Design the frame that swings a tilting cassette cradle 21° on a fixed base, at 1e-5 mbar. X is across, Y toward the robot, Z up from the base's underside.

- Hinge: upright 8 mm pin at X -163, Y 177, between spacers ending at Z 20 and 107. The base's lugs round it, 17.5 in radius, fill Z 0 to 14 and 112 to 127.
- Home: the right tip stops against a button at X 161, Y 157, Z 8.
- Base floor: Z 0 to 12, rear edge Y 40 from X -63.5 to 80.5. It widens to X ±99 by Y 131, and from Y 189 spans the frame's whole width.
- Tilt: 14 mm axle at Y 0, Z 26. E-clips 23 across sit on it from X ±121.6 outward, and an M5 set screw bears from the front on its flat at X -20. The cradle's cheeks turn outside: inner faces X ±134 to Y 32, then slanting to ±156 at Y 119; undersides Z 16 in front.
- Cradle's rests, Z 123.5: pad 13.6 x 29 at X -147, Y 141; screw at X 152, Y 150.
- Cradle's flag: with the cradle upright, it hangs down to Z 82 across X ±146, Y -21.5 to -0.5.
- Tilted 90°, two hooks push back 341 N each at X ±48, Y 0, Z 70.
- Swing strap, on Z 20: held by the return spring's M4 post at X 0.2 and an M4 screw at X -49.8, both at Y 26.4.

Screw and hooks land on PEEK buttons: heads 10 x 3, stems 5 x 6. 150 a year.

Hinge, tilt axle, rests and stops must keep their places to one another, so they are one piece, milled from solid 6061-T6. A casting's pores would hold gas.

An 18 thick plate passes round the base's floor, 4 clear at the rear. Its back rib holds the axle in a 14 bore. A 70 x 16 window parts that bore into two seats and vents it.

Two gussets rise to the cradle's rests. The left one is 16 wide at the middle of the pad and runs into the 24 mm knuckle. Beside the cheeks both are cut back to X ±155, which leaves 1 of running gap. Below Z 14 the plate keeps its full width, so its tip reaches the home button.

The stop horns are 14 wide. Their necks are only 7.5 thick, yet bend at 341 × 9 / 131 = 23 MPa, which is low for this alloy. The button holes in the horns go right through; the one under the rest screw has a cross vent.

The part in build123d (millimetres):

```python
"""Yoke. Swings on the base by its knuckle, and carries the cradle on its axle and two gussets."""

from math import acos, atan2, degrees
from build123d import *

JACK_D = 6.35
CLAMP_D = 9.525
PITCH = {3: 0.5, 4: 0.7, 5: 0.8, 6: 1.0, JACK_D: 0.907, CLAMP_D: 1.588}
BEARING = {608: (8, 12.5, 22, 7), 698: (8, 11.5, 19, 6), 689: (9, 11.5, 17, 5), 63000: (10, 14.8, 26, 12)}  # bore, inner ring, outside, width
MAIN_BORE, _, MAIN_D, MAIN_W = BEARING[608]
STOP_BUTTON = ((10, 3), (5, 6))
EDGE = 0.5
VENT_D = 2
CORNER_R = {6: 3.5, 8: 4.5, 12: 6.5, 16: 8.5, 20: 10.5}  # inside corners, by the diameter of their cutter
HINGE_X = -163
HINGE_Y = 177
LUG_GAP = (14, 112)
KNUCKLE_R, KNUCKLE_Z, KNUCKLE_SCREW_Z = 12, (20, 107), (47, 81)
YOKE_Z, YOKE_FRONT, YOKE_REAR = (2, 20), 157, -19.5
YOKE_TIP_X, YOKE_HIP, YOKE_REAR_X = 163, (121.5, -8), 99
YOKE_INSIDE = [(145, YOKE_FRONT), (122.5, 138.5), (95, 36, 8), (-81, 36, 8), (-115, 170.5), (-134.5, 185), (-143, HINGE_Y)]
GUSSET_X, GUSSET_TOP, GUSSET_T, GUSSET_FRONT = 155, 123.5, {1: 15, -1: 20}, {1: 155, -1: YOKE_FRONT}
GUSSET_SLOPE = {1: (70, 143), -1: (42, 126)}  # y at its foot and at its top
GUSSET_HEAD_Z = (110, GUSSET_TOP - STOP_BUTTON[0][1])  # over the cheek's sweep, the right gusset is as wide as the rest screw's button
YOKE_RIB_Y, YOKE_RIB_TOP, YOKE_BOSS_X, YOKE_BOSS_TOP = (-10.5, 15), 36, (112, YOKE_HIP[0]), 42
STRAP_R = 222
STRAP_ROOT_ANGLE = -42.7
STRAP_SCREW_STEP = 50
TILT_Z = 26
TILT_AXLE_D = 14
CLIP_SEAT_D = 24
AXLE_SCREW_X = -20
RIB_WINDOW = (70, 16)  # parts the axle's bore into two seats and vents it
CRADLE_X = 163.5
EYE_X = (134, 152)
STOP_X, STOP_LEVER = 48, 44
STOP_HORN_W, STOP_HORN_Z = 14, (TILT_Z + STOP_LEVER - 9, TILT_Z + STOP_LEVER + 7)  # foot and top of its upright face, 5 under the cradle's flag
REST_SCREW = (152, 150)
HINGE = Vector(HINGE_X, HINGE_Y)
YOKE_POST = HINGE + Vector(STRAP_R, 0).rotate(Axis.Z, STRAP_ROOT_ANGLE)
STRAP_SCREW = YOKE_POST - Vector(STRAP_SCREW_STEP, 0)
YOKE_TAPER = (YOKE_TIP_X - YOKE_HIP[0]) / (YOKE_FRONT - YOKE_HIP[1])
STOP_HORN_Y, STOP_Z = -STOP_BUTTON[0][1], TILT_Z + STOP_LEVER
REST_VENT_Z = GUSSET_HEAD_Z[1] - STOP_BUTTON[1][1] - EDGE
SIDES = (-1, 1)  # left, right
BELOW = (Align.CENTER, Align.CENTER, Align.MAX)
X, Y, Z = Vector(1, 0, 0), Vector(0, 1, 0), Vector(0, 0, 1)


def plan(z=0):
    return Plane.XY.offset(z)


def flank(x=0):
    return Plane.YZ.offset(x)


def facing(way, *at):
    """A place whose z axis points that way."""
    return Plane(origin=Vector(*at), x_dir=Y if abs(way.X) > 0.99 else Z.cross(way) if abs(way.Z) < 0.99 else X, z_dir=way).location


def outline(*corners):
    """A closed outline; a third number rounds its corner."""
    points = [c[:2] for c in corners]
    clockwise = sum(a[0] * b[1] - a[1] * b[0] for a, b in zip(points, points[1:] + points[:1])) < 0
    with BuildSketch() as sketch:
        Polygon(*(points[::-1] if clockwise else points), align=None)
        for u, v, radius in (c for c in corners if len(c) == 3):
            fillet(sketch.vertices().sort_by_distance((u, v, 0))[0], radius)
    return sketch.sketch


def symmetric(*corners):
    """The corners of one half, then those of the other."""
    return [*corners, *[(-c[0], *c[1:]) for c in reversed(corners)]]


def span(u, v, radius=0):
    """A rectangle from u[0] to u[1] and from v[0] to v[1]."""
    return outline(*[(u[i], v[k], radius) if radius else (u[i], v[k]) for i, k in ((0, 0), (1, 0), (1, 1), (0, 1))])


def bore(d, depth):
    Cylinder(d / 2, depth, align=BELOW, mode=Mode.SUBTRACT)


def tap_blind(size, depth):
    bore(size, depth)
    bore(size - PITCH[size], depth + 3 * PITCH[size])


def button_hole(button):
    """Diameter and depth of the blind hole for a button's stem."""
    d, length = button[1]
    return d, length + VENT_D


def yoke_side(y):
    """Half the yoke's width at y."""
    return YOKE_HIP[0] + YOKE_TAPER * (y - YOKE_HIP[1])


with BuildPart() as yoke:
    with BuildSketch(plan(YOKE_Z[0])):
        add(outline(*symmetric((-YOKE_TIP_X, YOKE_FRONT), (-YOKE_HIP[0], YOKE_HIP[1]), (-YOKE_REAR_X, YOKE_REAR)), *YOKE_INSIDE, (HINGE_X, HINGE_Y)))
        with Locations(HINGE):
            Circle(HINGE_Y - YOKE_FRONT, mode=Mode.SUBTRACT)
    extrude(amount=YOKE_Z[1] - YOKE_Z[0])
    for s in SIDES:
        foot, crest = GUSSET_SLOPE[s]
        toe = foot - CORNER_R[16]
        wall = [(s * (yoke_side(y) - t), y) for y, t in ((toe, 0), (GUSSET_FRONT[s], 0), (GUSSET_FRONT[s], GUSSET_T[s]), (toe, GUSSET_T[s]))]
        slope = outline((toe, YOKE_Z[1]), (foot, YOKE_Z[1], CORNER_R[16]), (crest, GUSSET_TOP), (toe, GUSSET_TOP))
        extrude(plan(YOKE_Z[1]) * outline(*wall), GUSSET_TOP - YOKE_Z[1])
        extrude(flank() * slope, s * CRADLE_X, mode=Mode.SUBTRACT)
        relief_top = GUSSET_HEAD_Z[0] if s > 0 else GUSSET_TOP
        extrude(flank(s * GUSSET_X) * span((0, HINGE_Y), (LUG_GAP[0], relief_top)), s * (CRADLE_X - GUSSET_X), mode=Mode.SUBTRACT)
    # seat for the rest screw's button, with a vent
    extrude(plan(GUSSET_HEAD_Z[1]) * span((0, CRADLE_X), (0, HINGE_Y)), GUSSET_TOP - GUSSET_HEAD_Z[1], mode=Mode.SUBTRACT)
    with Locations((*REST_SCREW, GUSSET_HEAD_Z[1])):
        bore(*button_hole(STOP_BUTTON))
    with Locations(facing(Y, REST_SCREW[0], GUSSET_FRONT[1], REST_VENT_Z)):
        bore(VENT_D, GUSSET_FRONT[1] - REST_SCREW[1])
    # knuckle, blended into the left gusset
    root = Vector(GUSSET_T[-1] - YOKE_TIP_X, YOKE_FRONT) - HINGE
    tangent = Vector(KNUCKLE_R, 0).rotate(Axis.Z, degrees(atan2(root.Y, root.X) + acos(KNUCKLE_R / root.length)))
    neck, blend = Vector(0, -KNUCKLE_R), Vector(-GUSSET_X, YOKE_FRONT) - HINGE
    with BuildSketch(Plane(HINGE + Z * KNUCKLE_Z[0])):
        with BuildLine():
            Polyline(blend, root, tangent)
            ThreePointArc(tangent, (-KNUCKLE_R, 0), neck)
            TangentArc(neck, blend, tangent=X)
        make_face()
    extrude(amount=KNUCKLE_Z[1] - KNUCKLE_Z[0])
    with Locations(HINGE):
        Hole(MAIN_BORE / 2)
    with Locations(*[facing(-X, HINGE_X - KNUCKLE_R, HINGE_Y, z) for z in KNUCKLE_SCREW_Z]):
        bore(3, KNUCKLE_R)
    # rear rib with the tilt axle's bore, its end bosses, and the horns that stop the tilted cradle
    (inner, end), (rear, front), (neck_z, horn_top) = YOKE_BOSS_X, YOKE_RIB_Y, STOP_HORN_Z
    extrude(plan(YOKE_Z[1]) * span((-inner, inner), YOKE_RIB_Y), YOKE_RIB_TOP - YOKE_Z[1])
    horn = outline((rear, YOKE_RIB_TOP), (front, YOKE_RIB_TOP), (STOP_HORN_Y, neck_z, CORNER_R[12]), (STOP_HORN_Y, horn_top), (rear, horn_top))
    for s in SIDES:
        extrude(flank(s * inner) * span(YOKE_RIB_Y, (YOKE_Z[1], YOKE_BOSS_TOP)), s * (end - inner))
        extrude(flank(s * STOP_X) * horn, STOP_HORN_W / 2, both=True)
    with Locations(*[facing(Y, s * STOP_X, STOP_HORN_Y, STOP_Z) for s in SIDES]):
        bore(STOP_BUTTON[1][0], STOP_HORN_Y - rear)
    with Locations(*[facing(X * -s, s * end, 0, TILT_Z) for s in SIDES]):
        bore(CLIP_SEAT_D, EYE_X[0] - end)
    with Locations(facing(X, 0, 0, TILT_Z)):
        Hole(TILT_AXLE_D / 2)
    with BuildSketch(plan(TILT_Z - RIB_WINDOW[1] / 2)):
        SlotOverall(*RIB_WINDOW)
    extrude(amount=YOKE_RIB_TOP, mode=Mode.SUBTRACT)
    with Locations(facing(Y, AXLE_SCREW_X, YOKE_RIB_Y[1], TILT_Z)):
        bore(5, YOKE_RIB_Y[1])
    with Locations(YOKE_POST):
        Hole(4 / 2)
    with Locations(STRAP_SCREW + Z * YOKE_Z[1]):
        tap_blind(4, 9)

result = yoke.part
```
